Sixteen thermistor discs, 4 x 1 mm, and one thermal fuse cord, 1.6 x 135 mm, must stay pressed against the underside of a heater's work plate. They form a row from near the middle outward, so that any ring laid centrally crosses them. The first disc sits 18.5 mm from the axis, the last 153.5.

Use the plate's underside as z = 0 and the row's direction as x. A fixed hub, 22.4 mm across, stands on the axis. An insulating sheet lies at z = -2.6 and can take light pressure. At x = 102, two pegs leave 21 mm between them, centred on the row. The housing begins at x = 158.

The leads are 0.6 mm thick and run outward below the sensors. In use the plate bows upward by up to 0.3 mm, and contact must not be lost. Temperatures reach 185 °C, and 220 °C for a short time in a fault. 4,000 a year.

Contact has to follow a moving plate at 185 °C, so the holder is its own spring: one strip of moulded silicone.

The strip is 12 mm wide and 1.4 thick. An eye round the hub fixes its inner end, and the pegs guide it further out. Splayed lips, 1.0 mm thick (1.2 measured upright) and reaching 3.5 to each side, stand on the insulating sheet. Unbent they reach 1.0 mm too low, so fitting bends them and presses the sensors up. When the plate rises 0.3, 0.7 mm of that bend is left. I estimate 6 N in all, to be tested. That is for a new strip: silicone held bent at 185 °C takes a set, and contact is lost once the set passes 0.7 mm. The test must therefore include strips aged at that heat.

The discs lie in pockets 0.8 mm deep at 9 mm pitch, which is 135 / 15. A 1.5 mm hole under each lets its leads down. The cord has a groove of its own beside them, 1.4 deep. The strip is thinner than the groove needs, so a keel runs below it and leaves 0.6 mm of floor.

So discs and cord stand 0.2 proud, because flush is not enough. A flush disc whose pocket is moulded 0.1 mm too deep stays 0.1 short of the plate: the silicone round it takes the load, and 6 N squeezes it by only some 0.002 mm. Standing 0.2 proud, such a disc still has 0.1 to spare, and the soft strip bends that little between its neighbours to press it on. But it bends crosswise too, and that is a weak spot: the lips push up outside its edges, so the edges rise to the plate and the middle sinks. A plain strip 1.4 thick would sink about 0.3 mm at the sensors, more than the 0.2 they stand proud. Keel and discs stiffen it, by how much I can't say. Before the mould is made, a cast sample must therefore show that every disc and the cord touch, with the plate down and risen. If they don't, the strip needs a stiffer back. The strip is just as thick as the groove is deep, so the slit at the groove's inner end, ahead of the keel, runs right through. The cord's inner lead goes down there.

CAD program (build123d, mm):

```python
"""Sensor holder. It runs along x from its eye on the hub. Its lips, drawn unbent, stand on the insulating sheet (BARRIER) and press the sensors against the plate, which is z = 0."""

from build123d import *

PLATE_TOP = 100
PLATE_T = 4
PLATE_Z = PLATE_TOP - PLATE_T
BARRIER_T, BARRIER_LAYERS = 0.3, 3  # reinforced insulation: any two of the sheets bear the test voltage, and 8 or more lie round their edges to any sensor
CARRIER_R = 156.5
DECK_Z = 87.5  # the heater's inner and outer winding lie on it, under the insulating sheet; like PLATE_TOP, it counts from the floor that the heater stands on
HUB_R = 11.5
WINDING_H = 5
BARRIER_Z = DECK_Z + WINDING_H
THERMISTOR, THERMISTOR_Y = (4, 1), 2.5
THERMISTOR_PAIRS, SENSOR_FIRST, SENSOR_PITCH = 8, 18.5, 9  # each two neighbours lie in parallel
THERMISTOR_RS = [SENSOR_FIRST + k * SENSOR_PITCH for k in range(2 * THERMISTOR_PAIRS)]
FUSE_D, FUSE_L, FUSE_Y = 1.6, THERMISTOR_RS[-1] - SENSOR_FIRST, -3  # it parts wherever it gets too hot, and its sleeve covers both crimps
SENSOR_PROUD = 0.2  # by which discs and cord stand out of the strip, so that a pocket moulded too deep still lets its disc touch the plate
HOLDER_W, HOLDER_T, HOLDER_FLOOR, HOLDER_EYE_R = 12, FUSE_D - SENSOR_PROUD, 0.6, 15  # as thick as the fuse's groove is deep
HOLDER_LIP, HOLDER_SQUEEZE = (3.5, 1.2), 1.0  # reach and upright thickness of its splayed lips, and how far they are bent up, with 6 N in all
SENSOR_LEAD_D = 0.6
SENSOR_HOLE = 1.5
FUSE_HOLE_R, FUSE_PLAY = SENSOR_FIRST - SENSOR_HOLE, 1
HOLDER_FOOT = BARRIER_Z + BARRIER_LAYERS * BARRIER_T - PLATE_Z - HOLDER_SQUEEZE

reach, thick = HOLDER_LIP
with BuildPart() as holder:
    with BuildSketch(Plane.XY.offset(-SENSOR_PROUD)):
        Circle(HOLDER_EYE_R)
        Rectangle(CARRIER_R, HOLDER_W, align=(Align.MIN, Align.CENTER))
        Circle(HUB_R, mode=Mode.SUBTRACT)
    extrude(amount=-HOLDER_T)
    with BuildSketch(Plane.YZ.offset(SENSOR_FIRST)):
        with Locations((HOLDER_W / 2, 0)):
            Polygon((0, -SENSOR_PROUD), (0, -SENSOR_PROUD - thick), (reach, HOLDER_FOOT), (reach, HOLDER_FOOT + thick), align=None)
        mirror(about=Plane.YZ)
        with Locations((FUSE_Y, -SENSOR_PROUD)):  # keel under the fuse's groove
            Rectangle(FUSE_D + 2 * HOLDER_FLOOR, HOLDER_T + HOLDER_FLOOR, align=(Align.CENTER, Align.MAX))
    extrude(amount=CARRIER_R - SENSOR_FIRST)
    with Locations(*[(r, THERMISTOR_Y) for r in THERMISTOR_RS]):
        CounterBoreHole(SENSOR_HOLE / 2, THERMISTOR[0] / 2, THERMISTOR[1])
    with BuildSketch():  # the fuse's groove narrows to a slit for each lead; the one ahead of the keel goes through
        SlotCenterPoint(((FUSE_HOLE_R + CARRIER_R) / 2, FUSE_Y), (CARRIER_R, FUSE_Y), SENSOR_LEAD_D)
        with Locations((SENSOR_FIRST + FUSE_L / 2, FUSE_Y)):
            Rectangle(FUSE_L + FUSE_PLAY, FUSE_D)
    extrude(amount=-FUSE_D, mode=Mode.SUBTRACT)

result = holder.part
```
